- Fixed axle on which the tool holder of a small robot arm swings.
- Datum: the middle of the axle; everything is the same to both sides.
- Bearings: 6 mm bore, 2.5 mm wide, inner ring 7.4 mm outside, from 7 to 9.5 mm. The outer ring's face begins at 8.8 mm diameter, and what lies between the rings is set back 0.3 mm. Only their inner rings may be clamped.
- A loose sleeve follows from 9.5 to 11.5 mm.
- Forearm plates: from 11.5 to 14.5 mm, each with a 6 mm reamed hole.
- M4 × 8 button screws from outside must clamp plate, sleeve and inner ring together, and hold the plates at their distance.
- Load: about 15 N across the axle, slow swinging.
- Dry indoor rooms.
- 300 a year.

To hold the plates apart while clamping only the inner rings, the axle needs a shoulder under each bearing. I turn it in one piece from 303 stainless, which machines well and needs no coating that would change the fit.

The middle is an 8 mm collar, 14 mm long, whose ends back up the 7.4 mm inner rings and clear the outer rings' faces by 0.4 mm all round. The journals on either side are 5.98 mm, so bearings, sleeves and plates slide on by hand.

The whole axle is 28.6 mm long. Each end stops 0.2 mm inside the plate's outer face, so the screw's head pulls on the plate and not on the axle. The M4 threads are 10 mm deep for about 7.8 mm of screw, and 8.6 mm stays solid between them. About 1 mm of wall remains round the threads, which is enough for 15 N. The screws load it far more: at 1 N m each pulls with about 1 N m / (0.2 × 4 mm) = 1.25 kN, which is 80 MPa in the wall's 15.5 mm², and soft 303 yields from about 200 MPa. So the screws are tightened to 1 N m and no further; the 3 N m usual for an M4 would give 240 MPa and stretch the axle's ends. Chamfers of 0.3 mm help the ends into the plates.

The model, in CadQuery:

```python
"""Wrist shaft."""

import cadquery as cq

PLAY = 0.5  # between neighbouring links
LEAD = 0.3  # lead-in chamfers
SLIP = 0.02  # off a shaft that slides into its seat
DRAW = 0.2  # a shaft or spigot ends so far short of the stack that its screws clamp
THIN, THICK = 3, 5  # the two plate gauges of the arm
MF106 = (6, 10, 2.5, 11.2, 0.5, 7.4)
LEVEL_POST_X = -16
LEVEL_ROD_X = LEVEL_POST_X + THICK + PLAY
ELBOW_PLATE_X = LEVEL_ROD_X + THICK + PLAY
CRANK_X = ELBOW_PLATE_X + THICK + PLAY
DRIVE_ROD_X = CARRIER_IN = CRANK_X + THICK + PLAY
FORE_IN = DRIVE_ROD_X + THICK + PLAY
FORE_OUT, CARRIER_OUT = FORE_IN + THIN, CARRIER_IN + THIN
AXLE_D = MF106[0]
SLEEVE_D = 8
AXLE_TAP = 10
WRIST_COLLAR = tuple(s * (CARRIER_OUT + MF106[4] - MF106[2]) for s in (-1, 1))
WRIST_SHAFT_L = 2 * (FORE_OUT - DRAW)


length = WRIST_SHAFT_L
collar = WRIST_COLLAR

sleeve = (
    cq.Workplane("XY", origin=(0, 0, collar[0]))
    .circle(SLEEVE_D / 2)
    .extrude(collar[1] - collar[0])
)

shaft = (
    cq.Workplane("XY")
    .cylinder(length, (AXLE_D - SLIP) / 2)
    .faces("|Z")
    .edges()
    .chamfer(LEAD)
    .union(sleeve)
    .faces(">Z")
    .workplane(origin=(0, 0, 0))
    .hole(4, AXLE_TAP)
    .faces("<Z")
    .workplane(origin=(0, 0, 0))
    .hole(4, AXLE_TAP)
)

result = shaft
```
